Hot air from a condenser leaves an outdoor air conditioner through its upper front cover. One person takes the cover off for service. Sizes in mm: x from the centre, depth from the casing's rear, z from the underside.
- Casing: 570 wide, 1300 high, front edge at depth 345.
- The cover below ends at z 845.5. Its face is 435 wide at depth 385, with bevels running back 17 to the casing's sides, and the two must line up. Its top flange has notches 12 wide at x ±170, open to the rear from depth 371, through which pins can reach the ledge.
- Two lugs with M5 threads at x ±273, depth 371, z 1275, their axes turned 14° outward.
- A ledge with its top at z 842 has 6 mm holes at x ±170, depth 365. It may locate the lower edge but takes no screws.
- The unit runs on 220 V. An earth wire with an M5 ring lug comes from the casing's top and must be fastened to the cover.
- Condenser: x ±210, z 865 to 1271, front at depth 345. It passes 2300 m³/h.
- No opening may admit a 12 mm finger.
- Rain and sun, -5 to 45 °C.
- 400 covers a year.

The cover has to let 0.64 m³/s out and keep fingers from the coil. It has 370 slots, all 6 mm high, in 37 rows over the condenser. They open 37 × 365 × 6 mm = 0.081 m², or 53% of the grille, and the air leaves at 7.9 m/s.

So many slots, in only two lengths, are quickest on a turret punch. The sheet is 1 mm DC01, then bent, brushed at its edges and powder-coated.

The face, bevels and returns continue the lower cover's outline, with 1 mm seams to that cover and to the casing. Flanges 38 mm deep close the top and bottom ends and stiffen the thin sheet.

Only two screws hold it, through 6 mm holes in the bevels at z 1275. The bottom flange has two 5 mm holes for pressed-in pins, which drop into the ledge. Once the screws are out, the cover is lifted about 10 mm, so that the pins clear the ledge and the lower cover, and comes forward. Its earth wire is long enough for it to be set aside before the lug's nut is undone. The M5 stud for that lug is welded behind the face at x -150, z 1284, before coating, and its foot is masked; the model leaves it out.

The model, in build123d:

```python
"""Upper cover. The origin is the middle of its face's lower edge, at depth 385 and z 846.5; y runs to the rear."""

from math import atan2, cos, degrees, radians, sin, tan
from build123d import *

UP = (Align.CENTER, Align.CENTER, Align.MIN)
LEFT = (-1, 0, 0)
RIGHT = (1, 0, 0)
REAR = (0, 1, 0)
BELOW = (0, 0, -1)
ABOVE = (0, 0, 1)
BOTH = (-1, 1)
WIDTH, HEIGHT, DEPTH = 570, 1300, 385
HALF = WIDTH / 2
CASE_DEPTH = 345  # from the casing's rear to its front edge
BRUSHED = 0.2  # cut edges of sheet and tube that a hand can meet are broken so far before coating
M5_CLEAR = 6
FACE_WIDTH = 435  # the flat of the covers, between the bevels
BEVEL_DEPTH = 17
BEVEL = degrees(atan2(BEVEL_DEPTH, HALF - FACE_WIDTH / 2))
COVER_T, COVER_PLAY, SEAM = 1, 0.3, 1
COVER_DEPTH = DEPTH - CASE_DEPTH - SEAM
COVER_LIP = 38
SPLIT_Z = 846
COVER_SCREW_Z = (41, 812, 1275)
COVER_SCREW_IN = 12  # along the bevel, from the corner
COVER_PIN_X = (-170, 170)
COVER_PIN_IN = 20
GRILLE_WIDTH = 410
SLOT_LENGTH, SLOT_HEIGHT, SLOT_PITCH, SLOT_ROW_PITCH = 38, 6, 43, 10.2
UPPER_GRILLE_Z, UPPER_ROWS = 1074, 37


def seat(point, way):
    """A place whose z axis points along way."""
    return Location(Plane(origin=point, z_dir=way))


def frame(origin, x_dir, z_dir):
    return Location(Plane(origin, x_dir, z_dir))


def within(place, seats):
    """Seats of the product, in the coordinates of the piece that stands at place."""
    return [place.inverse() * at for at in seats]


def on_bevel(side, z):
    corner = Vector(side * HALF, BEVEL_DEPTH - DEPTH, z)
    along = Vector(-side * cos(radians(BEVEL)), -sin(radians(BEVEL)))
    return seat(corner + along * COVER_SCREW_IN, (side * sin(radians(BEVEL)), -cos(radians(BEVEL)), 0))


UPPER_COVER = Pos(0, -DEPTH, SPLIT_Z + SEAM / 2)
COVER_SCREWS = [on_bevel(s, z) for z in COVER_SCREW_Z for s in BOTH]
COVER_PINS = [seat((x, COVER_PIN_IN - DEPTH, SPLIT_Z + SEAM / 2 + COVER_T), BELOW) for x in COVER_PIN_X]


def flange(length, leg, t):
    """A square bend of inner radius t along x with its leg up z; leg is a height, or the leg's outline."""
    if not isinstance(leg, list):
        leg = [(-length / 2, 2 * t), (length / 2, 2 * t), (length / 2, leg), (-length / 2, leg)]
    with BuildPart() as bent:
        with BuildSketch(Plane.YZ):
            with Locations((2 * t, 2 * t)):
                Circle(2 * t)
                Circle(t, mode=Mode.SUBTRACT)
            Rectangle(2 * t, 2 * t, align=Align.MIN, mode=Mode.INTERSECT)
            with Locations((2 * t, 0)):
                Rectangle(t, t, align=Align.MIN)
        extrude(amount=length / 2, both=True)
        with BuildSketch(Plane.XZ):
            Polygon(*leg, align=None)
        extrude(amount=t, dir=REAR)
    return bent.part


def cut_outline(panel):
    """The cut edges round both sides of a panel, followed from its web through the bends."""
    faces = panel.faces()
    skin, cut = list(faces.sort_by(SortBy.AREA)[-2:]), []
    for face in skin:
        for edge in face.outer_wire().edges():
            beyond = next(other for other in faces if other != face and edge in other.edges())
            if beyond.normal_at(edge @ 0.5).get_angle(face.normal_at(edge @ 0.5)) > 1:
                cut.append(edge)
            elif beyond not in skin:
                skin.append(beyond)
    return cut


def punched(size, t, edge_break):
    """An oblong opening in a sheet that lies on z = 0, with its edge broken on that side."""
    with BuildPart() as opening:
        Box(*size, 2 * t, align=UP)
        if edge_break:
            with BuildSketch():
                Rectangle(*[side + 2 * edge_break for side in size])
            extrude(amount=edge_break, taper=45)
    return opening.part


def strip(points, t):
    """The section of a sheet that lies left of a line through points, bent at an inner radius of t."""
    points = [Vector(p) for p in points]
    ways = [(b - a).normalized() for a, b in zip(points, points[1:])]
    lefts = [Vector(-w.Y, w.X) for w in (ways[0], *ways, ways[-1])]
    others = [p + (a + b) * (t / (1 + a.dot(b))) for p, a, b in zip(points, lefts, lefts[1:])]
    with BuildSketch() as section:
        Polygon(*points, *others[::-1], align=None)
        for point, other, a, b in zip(points[1:], others[1:], ways, ways[1:]):
            outside, inside = (point, other) if a.cross(b).Z > 0 else (other, point)
            fillet(section.vertices().sort_by_distance(inside)[0], t)
            fillet(section.vertices().sort_by_distance(outside)[0], 2 * t)
    return section.sketch


def grille_slots(rows):
    """x, z and length of each slot about the grille's middle; each row ends in a short slot, left and right in turn."""
    count = GRILLE_WIDTH // SLOT_PITCH
    short = GRILLE_WIDTH - count * SLOT_PITCH
    row = [((SLOT_LENGTH - GRILLE_WIDTH) / 2 + k * SLOT_PITCH, SLOT_LENGTH) for k in range(count)] + [((GRILLE_WIDTH - short) / 2, short)]
    return [(x * (-1) ** r, ((rows - 1) / 2 - r) * SLOT_ROW_PITCH, length) for r in range(rows) for x, length in row]


def cover_lip():
    """Outline of the flanges that close a cover's ends, inside its bevels."""
    root, wide = FACE_WIDTH / 2 - 3, HALF - COVER_T - 0.2
    shoulder = COVER_T + 0.5 + (wide - FACE_WIDTH / 2) * tan(radians(BEVEL))
    right = [(root, 2 * COVER_T), (root, 3 * COVER_T), (wide, shoulder), (wide, COVER_LIP)]
    return right + [(-x, y) for x, y in right[::-1]]


def front_cover(place, height, grille_z, rows, edge_break):
    wide, root = HALF + COVER_PLAY, 2 * cover_lip()[0][0]
    right = [(FACE_WIDTH / 2, 0), (wide, (wide - FACE_WIDTH / 2) * tan(radians(BEVEL))), (wide, COVER_DEPTH)]
    slots = grille_slots(rows)
    with BuildPart() as cover:
        extrude(strip([(-x, y) for x, y in right[::-1]] + right, COVER_T), height, dir=ABOVE)
        with Locations(frame((0, 0, 0), LEFT, REAR), frame((0, 0, height), RIGHT, REAR)):
            Box(root + 2 * COVER_T, 6 * COVER_T, 2 * COVER_T, mode=Mode.SUBTRACT)
            add(flange(root, cover_lip(), COVER_T))
        if edge_break:
            chamfer(cut_outline(cover.part), edge_break)
        for length in sorted({slot[2] for slot in slots}):
            with Locations(*[(x, 0, grille_z - place.position.Z + z) for x, z, size in slots if size == length]):
                add(punched((length, SLOT_HEIGHT), COVER_T, edge_break), rotation=(-90, 0, 0), mode=Mode.SUBTRACT)
        with Locations(*within(place, COVER_SCREWS)):
            Cylinder(M5_CLEAR / 2, 8, mode=Mode.SUBTRACT)
    return cover.part


edge_break = BRUSHED

with BuildPart() as cover:
    add(front_cover(UPPER_COVER, HEIGHT - SPLIT_Z - SEAM / 2, UPPER_GRILLE_Z, UPPER_ROWS, edge_break))
    with Locations(*within(UPPER_COVER, COVER_PINS)):
        Cylinder(2.5, 8, mode=Mode.SUBTRACT)  # pressed-in locating studs

result = cover.part
```
